Four of these carry a valve cabinet behind a manipulator's head, two on each side, at levels 390 apart. That makes 240 a year.

- Datum: the head's turning axis (x to the rear) and its middle plane (y).
- Head: an upright side plate, inner face at y 140, rear edge at x 140. At the lower arms' level a window in it reaches back to x 75.
- Cabinet: a 3 mm front sheet at x 334, with a 12 mm hole at y 125 for each arm. It is fitted and removed from inside the cabinet.
- Between the side plates the end of a pin swings past, out to y 95.
- Cabinet and air tank weigh 50 kg, centred 250 behind the front sheet. Each arm takes 123 N down and 160 N along its length.

This is a short cantilever with a light load, so plain flat bar does: S235, 30 wide and 25 high, sawn to 274.

The arm lies against the inner face of the side plate, from y 110 to 140. That puts its middle on the cabinet's hole and leaves 15 to the swinging pin. It starts at x 60 and so overlaps the plate by 80 at the upper level, and by 65 at the lower, where its first 15 lie over the window. Either is enough length for welds along both edges. The remaining 194 stand free.

At the plate's edge, 123 N × 194 mm over 30 × 25²/6 mm³ gives 8 MPa. Strength doesn't set the section; the end does, as it needs metal round an M10 thread. That thread is 22 deep, and takes a screw from inside the cabinet.

The part in FreeCAD (millimetres):

```python
"""Cabinet arm, drawn on end: z = 0 is the tapped end at the cabinet (the brief's x 334), and z points to the rear.

x is the arm's height and y its width, both from its middle.
"""

import FreeCAD as App
import Part
from FreeCAD import Vector

PITCH = {4: 0.7, 5: 0.8, 6: 1, 8: 1.25, 10: 1.5, 12: 1.75, 16: 2, 20: 2.5}
ARM_W = 30
ARM_H = 25
ARM_ROOT = 60
CABINET_X = 334


def blind(shape, d, depth):
    return shape.cut(Part.makeCylinder(d / 2, depth, Vector(0, 0, -depth)))


def tapped(shape, d, depth):
    """A blind thread with its core hole three pitches deeper."""
    shape = blind(shape, d, depth)
    return blind(shape, round(d - PITCH[d], 1), depth + 3 * PITCH[d])


length = CABINET_X - ARM_ROOT
part = Part.makeBox(ARM_H, ARM_W, length, Vector(-ARM_H / 2, -ARM_W / 2, -length))
part = tapped(part, 10, 22)

result = part
Part.show(result)
```
